Please design the junction where two streams of ultrapure water are measured and divided. It hangs on a 2 mm steel wall by two M4×10 screws from behind, one 36 mm above the other. Take the lower screw at the wall's face as datum.

Each stream has an upright axis 15 mm to one side of the screws and 15 mm off the wall. Water enters from below. A second fitting sits on top and a third at the side, 31 mm above datum. All six are 1/8 pipe thread with 6 mm studs.

A conductivity probe enters each stream from the front, 10 mm above datum: 1/4 pipe thread 8 mm long, and a 7 mm tip reaching 18 mm in. On the left, returning water comes in at the top and must not disturb that probe's reading.

Pressure goes to 6 bar at 2 to 35 °C. Nothing may leach into the water. We build 2,000 a year.

All the passages are straight and cross at right angles, so a block can simply be drilled. I saw it from 60 × 30 mm polypropylene bar, 60 mm long, and drill and tap it in a jig. A moulded one would need cores from all six sides and unscrewing threads. PP is clean enough for the water and needs no coating.

Each stream has an 8.8 mm gallery, drilled from both ends to meet in the middle. The probe's hole is 11.8 mm wide and 20 mm deep. That puts the 7 mm tip across the gallery and leaves about 2.4 mm for water on either side of it.

The side branch lies 21 mm above the probe. Water returning from the top leaves there, and the probe sees only what rises from below.

At least 8 mm of plastic remains between the probe threads and the block's sides, ample for 6 bar. The screw holes are blind, in the solid middle between the galleries.

CAD program (CadQuery, mm):

```python
"""Manifold, from the middle of its underside; the brief's datum is at (0, 15, 12), and the front faces -y.

Two galleries: water rises past a probe to a side branch. On the right it also leaves at the top; on the left returning water comes in there.
"""

import cadquery as cq

SIDES = (-1, 1)
G18, G14 = (9.73, 0.907), (13.16, 1.337)  # pipe threads 1/8 and 1/4, ISO 228: diameter, pitch
M4 = (4, 0.7)
MANIFOLD = (60, 30, 60)
GALLERY_X = 15
PROBE_Z = 22
BRANCH_Z = 43
MANIFOLD_SCREWS = (12, 48)


def tap_drill(thread):
    return round(thread[0] - thread[1], 1)


def threaded(at, way, thread, tapped, depth):
    """A tapped blind hole with its drill's point."""
    major, drill = thread[0], tap_drill(thread)
    hole = (
        cq.Workplane("XZ")
        .polyline([
            (0, 0), (major / 2, 0), (major / 2, tapped),
            (drill / 2, tapped), (drill / 2, depth), (0, depth + 0.3 * drill),
        ])
        .close()
        .revolve(360, (0, 0, 0), (0, 1, 0))
    )
    return hole.val().moved(cq.Location(cq.Plane(origin=at, normal=way)))


MANIFOLD_PORTS = [port for s in SIDES for port in (  # place, way, thread, tapped and drilled depth
    ((s * GALLERY_X, 0, 0), (0, 0, 1), G18, 8, MANIFOLD[2] / 2 + 1),
    ((s * GALLERY_X, 0, MANIFOLD[2]), (0, 0, -1), G18, 8, MANIFOLD[2] / 2 + 1),
    ((s * GALLERY_X, -MANIFOLD[1] / 2, PROBE_Z), (0, 1, 0), G14, 9, 20),
    ((s * MANIFOLD[0] / 2, 0, BRANCH_Z), (-s, 0, 0), G18, 8, MANIFOLD[0] / 2 - GALLERY_X))]
MANIFOLD_PORTS += [((0, MANIFOLD[1] / 2, z), (0, -1, 0), M4, 10, 13) for z in MANIFOLD_SCREWS]

manifold = cq.Workplane("XY").box(*MANIFOLD, centered=(True, True, False))
for port in MANIFOLD_PORTS:
    manifold = manifold.cut(threaded(*port))

result = manifold
```
